Turning this screw shifts a hand plane's blade bed by up to 0.8 mm either way, to open or close the mouth. The bed's clamps are eased first, so the load is only friction.

Distances run along the screw's axis from the face of a cast boss on the body. The boss is tapped 1/4-24 (6.35 mm, pitch 1.058 mm) to a depth of 12.5 mm. Its mouth has a spot face 11.2 mm across and 1.5 mm deep. A steel fork on the bed, 1.9 mm thick with a 6.7 mm gap, stands square to the axis; its mid-plane is 5 mm from the boss in the middle position. The screw must push and pull this fork, which drops in from the side.

Keep everything within 11 mm across. A flat screwdriver comes from the free end. Oil and wood dust are about. 20,000 a year.

To push and pull, the screw needs a groove with a shoulder on each side of the fork. The groove is 2.15 mm wide, which leaves 0.25 mm of play on the fork, and its floor is 6.35 mm across inside the 6.7 mm gap. The shoulders are 10.8 mm across, so they overlap each prong by about 2 mm and can still enter the spot face.

The collar next to the boss is 1.6 mm thick. The outer head is 4 mm, deep enough for a slot of 1.2 x 1.5 mm.

In the middle position the collar stands 2.3 mm off the boss, so it clears the boss over the whole 0.8 mm of travel. Of the 12 mm shank, 8.2 mm are then in the thread.

The blank is cold headed in C10C steel and its thread rolled. The groove can't be headed, so it is turned. Zinc plating finishes it.

CAD program (OpenSCAD, mm):

```openscad
// Adjusting screw. z = 0 is the collar's face towards the boss, 2.3 mm off the boss in the middle position; the slotted head is up.

$fn = 96;

FROG_THREAD = [6.35, 1.058]; // 1/4-24: adjusting screw
TIP = 0.7; // chamfer that starts a thread
SLOT = [1.2, 1.5];
ADJUSTER_D = 10.8;
ADJUSTER_HEAD = 4;
ADJUSTER_GROOVE = 2.15;
ADJUSTER_COLLAR = 1.6;
ADJUSTER_L = 12;
ADJUSTER_TOP = ADJUSTER_COLLAR + ADJUSTER_GROOVE + ADJUSTER_HEAD;
HEAD_FILLET = 0.5;
eps = 0.01;

// The screwdriver's slot.
module cut_slot(top, size = SLOT) {
    width = size[0];
    depth = size[1];
    translate([-10, -width / 2, top - depth])
        cube([20, width, 2 * depth]);
}

// Runs up into the collar by half its thickness.
module shank() {
    r = FROG_THREAD[0] / 2;
    rotate_extrude()
        polygon([
            [0, -ADJUSTER_L],
            [r - TIP, -ADJUSTER_L],
            [r, -ADJUSTER_L + TIP],
            [r, ADJUSTER_COLLAR / 2],
            [0, ADJUSTER_COLLAR / 2]
        ]);
}

module head() {
    r = ADJUSTER_D / 2;
    f = HEAD_FILLET;
    rotate_extrude()
        polygon(concat(
            [[0, 0], [r, 0]],
            [for (a = [0 : 5 : 90]) [r - f + f * cos(a), ADJUSTER_TOP - f + f * sin(a)]],
            [[0, ADJUSTER_TOP]]
        ));
}

module groove() {
    translate([0, 0, ADJUSTER_COLLAR])
        difference() {
            cylinder(h = ADJUSTER_GROOVE, r = ADJUSTER_D);
            translate([0, 0, -eps])
                cylinder(h = ADJUSTER_GROOVE + 2 * eps, d = FROG_THREAD[0]);
        }
}

module screw() {
    difference() {
        union() {
            head();
            shank();
        }
        groove();
        cut_slot(ADJUSTER_TOP);
    }
}

screw();
```
